- Holds the power and data socket of a robot arm inside its hollow steel column, and relieves the socket's wires of pull.
- Datum: the column's axis, with heights from the socket's seat.
- The column's bore is 114 mm. Two M5 threads in its wall lie 29 mm up, 18° to each side of the bracket's middle. Screws go in from inside.
- The column ends 72 mm above the datum. The bracket enters from there.
- A hatch in the column's wall, opposite the bracket, lets in hand, plug and hex key. It is 68 mm wide and runs from 63 mm below the datum to 43 mm above it.
- Socket: a 20 mm threaded stem, 14 mm long, mouth downward. Its nut is 28 mm across flats and goes on from above.
- The wires leave upward and need a cable tie.
- Load: 100 N of plugging force or cable pull.
- Quantity: 40 a year.

Seat, curved back and tie point lie in three directions. In sheet metal that means several bends and a rolled face. At 40 a year a nylon print makes it in one piece without tools, and it has no sheet edges to chafe the wires.

The back follows the bore, 6 mm thick, with two M5 holes. From it a 5 mm shelf, 52 mm wide, reaches past the column's axis. Its 20.6 mm hole sits 8 mm beyond that axis, which leaves room for a plug and fingers all round.

A 6 mm rib stiffens the shelf and stops about 5 mm short of the nut. From the rib's end to the socket there are some 20 mm, so 100 N bends the shelf with about 10 MPa. The rib rises into a finger with a small hook, where the tie grips the wires 54 mm above the seat. The finger is the weakest spot: 100 N of cable pull runs some 7 mm from the middle of its 5 x 6 mm root, which gives 28 MPa in bending and 3 MPa in tension. Printed PA12 breaks at about 45 MPa, so it holds.

The model, in CadQuery:

```python
"""Socket bracket."""

import math
import cadquery as cq

COLUMN_D = 130
COLUMN_WALL = 8

BULKHEAD_X, BULKHEAD_T, BULKHEAD_W, BULKHEAD_BACK, BULKHEAD_SCREW_Z, BULKHEAD_TIE_Z = -8, 5, 52, 6, 29, 54

wall, nose, finger = COLUMN_D / 2 - COLUMN_WALL, BULKHEAD_X - 22, BULKHEAD_X + 4.5

back = (
    cq.Workplane("XY")
    .box(wall, BULKHEAD_W, BULKHEAD_SCREW_Z + 13, centered=(False, True, False))
    .cut(cq.Workplane("XY").circle(wall - BULKHEAD_BACK).extrude(BULKHEAD_SCREW_Z + 13))
)

plate = (
    cq.Workplane("XY", origin=(nose, 0, 0))
    .box(wall - nose, BULKHEAD_W, BULKHEAD_T, centered=(False, True, False))
    .edges("|Z and <X").fillet(20)
    .faces(">Z").workplane(origin=(BULKHEAD_X, 0, BULKHEAD_T))
    .hole(20.6)
)

rib = [(finger + 16, 0), (wall, 0), (wall, BULKHEAD_SCREW_Z + 13), (finger + 5, BULKHEAD_TIE_Z - 7), (finger + 5, BULKHEAD_TIE_Z + 5), (finger + 8, BULKHEAD_TIE_Z + 8),
       (finger, BULKHEAD_TIE_Z + 8), (finger, BULKHEAD_TIE_Z - 12), (finger + 16, BULKHEAD_SCREW_Z)]

bracket = (
    back
    .union(plate)
    .union(cq.Workplane("XZ").polyline(rib).close().extrude(3, both=True))
    .intersect(cq.Workplane("XY").circle(wall - 0.02).extrude(2 * BULKHEAD_TIE_Z))
)

# M5 clearance holes, counterbored from the inside of the back
r = wall - BULKHEAD_BACK - 1
for angle in (-18, 18):
    x, y = math.cos(math.radians(angle)), math.sin(math.radians(angle))
    inside = cq.Plane(origin=(r * x, r * y, BULKHEAD_SCREW_Z), xDir=(0, 0, 1), normal=(-x, -y, 0))
    bracket = bracket.copyWorkplane(cq.Workplane(inside)).cboreHole(5.5, 9.5, 1.5, BULKHEAD_BACK + 2)

result = bracket
```
